Each lug joins a 200 A line cable to a meter contact in an outdoor electricity meter socket, four per socket and 80,000 a year; stiff copper or aluminium cables, 4.7 to 17.3 mm bare, are laid in from the front, sloping 45 degrees either way. From the axis of an M6 screw and the insulating seat behind the lug, the contact's foot lies 7 mm forward, with 3 mm keys, 1.2 mm high, 6.5 mm above and below the axis; the seat's side walls are 30.3 mm apart and end 14.5 mm out, and the meter's flange is 48.5 mm forward. A sliding cap, 30 mm long and 17.4 wide with 23.4 x 4 mm tongues at its underside, carries an M14 clamp screw, 32 mm long, on a 17 x 4 mm plate; it takes 28 N m, about 10 kN, and must not slide out when loosened.

A closed bore would need the stiff cable threaded endwise, so the lug is an open channel, 18 mm wide, with grooves for the cap. One 6061-T6 extrusion gives the whole section; it is sawn 30 mm long, drilled and tinned.

The cap sits 22.5 mm above the floor, leaving 18.5 under the plate. The floor lies 18 mm behind the seat, so a backed-off screw stays 12 mm short of the meter's flange.

The walls are 6.5 mm thick at the grooves. The floor is 6.4 mm at its serrations: the thinnest cable gives 5000 x 9.2 / (30 x 6.4² / 6) = 225 MPa against 240 yield, a thin margin to be tested.

The 30 x 7 mm tang fits between the seat's walls, which stop it turning, and carries 200 / 210 = 0.95 A/mm². Four key holes suit both slopes. A hole near each end takes a 2 mm spring pin, fitted at the lower one to stop the cap.

The part in build123d (millimetres):

```python
"""Lug."""

from build123d import *

LUG_L, LUG_ANGLE, TANG_T, TANG_END, TANG_HOLE, LUG_REACH, LUG_DROP = 30, 45, 7, 7.5, 6.2, 34, 18
CHANNEL, LUG_WALL, LUG_FLOOR = 18, 9.5, 7  # cables of 6 AWG to 350 kcmil, at 28 N m
TROUGH, SERRATION, SERRATION_PITCH = 3.5, 0.6, 2
SLIDER_Z, SLIDER_T, TONGUE_W, TONGUE_T, SLIDE_PLAY = 22.5, 14, 3, 4, 0.3
LUG_TOP = SLIDER_Z + SLIDER_T
PIN_D = 2
PIN_L = 10
CAP_STOP = 3.5
PIN_X, PIN_IN, PIN_Z = CHANNEL / 2 + PIN_L, CAP_STOP - PIN_D / 2, SLIDER_Z + TONGUE_T / 2
LUG_PINS = {s: (LUG_REACH + PIN_X, s * (PIN_IN - LUG_L / 2), PIN_Z - LUG_DROP) for s in (1, -1)}  # for the right and the left of the socket
KEY_D = 3
KEY_Y = 6.5
KEY_HOLE = 2
DOWN = (Align.CENTER, Align.CENTER, Align.MAX)
FOOT = (Align.CENTER, Align.MIN)


def channel(floor, corner):
    """Section of a lay-in terminal, about the middle of its floor."""
    with BuildSketch() as section:
        with Locations((0, -floor)):
            Rectangle(CHANNEL + 2 * LUG_WALL, floor + LUG_TOP, align=FOOT)
        fillet(section.vertices().group_by(Axis.Y)[0], corner)
        with BuildSketch(mode=Mode.SUBTRACT) as way:
            Rectangle(CHANNEL, LUG_TOP, align=FOOT)
            chamfer(way.vertices().group_by(Axis.Y)[0], TROUGH)
            with GridLocations(SERRATION_PITCH, 0, 5, 1):
                RegularPolygon(SERRATION, 4)
        with Locations((0, SLIDER_Z - SLIDE_PLAY)):
            Rectangle(CHANNEL + 2 * TONGUE_W, TONGUE_T + SLIDE_PLAY, align=FOOT, mode=Mode.SUBTRACT)
        fillet(section.vertices().filter_by_position(Axis.Y, 2, LUG_TOP), 0.4)
    return section.sketch


def lug_section():
    with BuildSketch() as section:
        with Locations((LUG_REACH, -LUG_DROP)):
            add(channel(LUG_FLOOR, 6))
        with Locations((-TANG_END, 0)):
            Rectangle(TANG_END + LUG_REACH - CHANNEL / 2 - LUG_WALL, TANG_T, align=Align.MIN)
        fillet(section.vertices().filter_by_position(Axis.X, -TANG_END, LUG_REACH - CHANNEL / 2 - LUG_WALL + 0.1).filter_by_position(Axis.Y, 0, TANG_T), 1)
    return section.sketch


with BuildPart() as lug:
    with BuildSketch(Plane.XZ):
        add(lug_section())
    extrude(amount=LUG_L / 2, both=True)
    Hole(TANG_HOLE / 2)
    with PolarLocations(KEY_Y, 4, LUG_ANGLE), Locations((0, 0, TANG_T)):
        Cylinder(KEY_D / 2 + 0.05, KEY_HOLE, align=DOWN, mode=Mode.SUBTRACT)
    with Locations(*LUG_PINS.values()):
        Cylinder(PIN_D / 2, PIN_L, rotation=(0, 90, 0), align=DOWN, mode=Mode.SUBTRACT)

result = lug.part
```
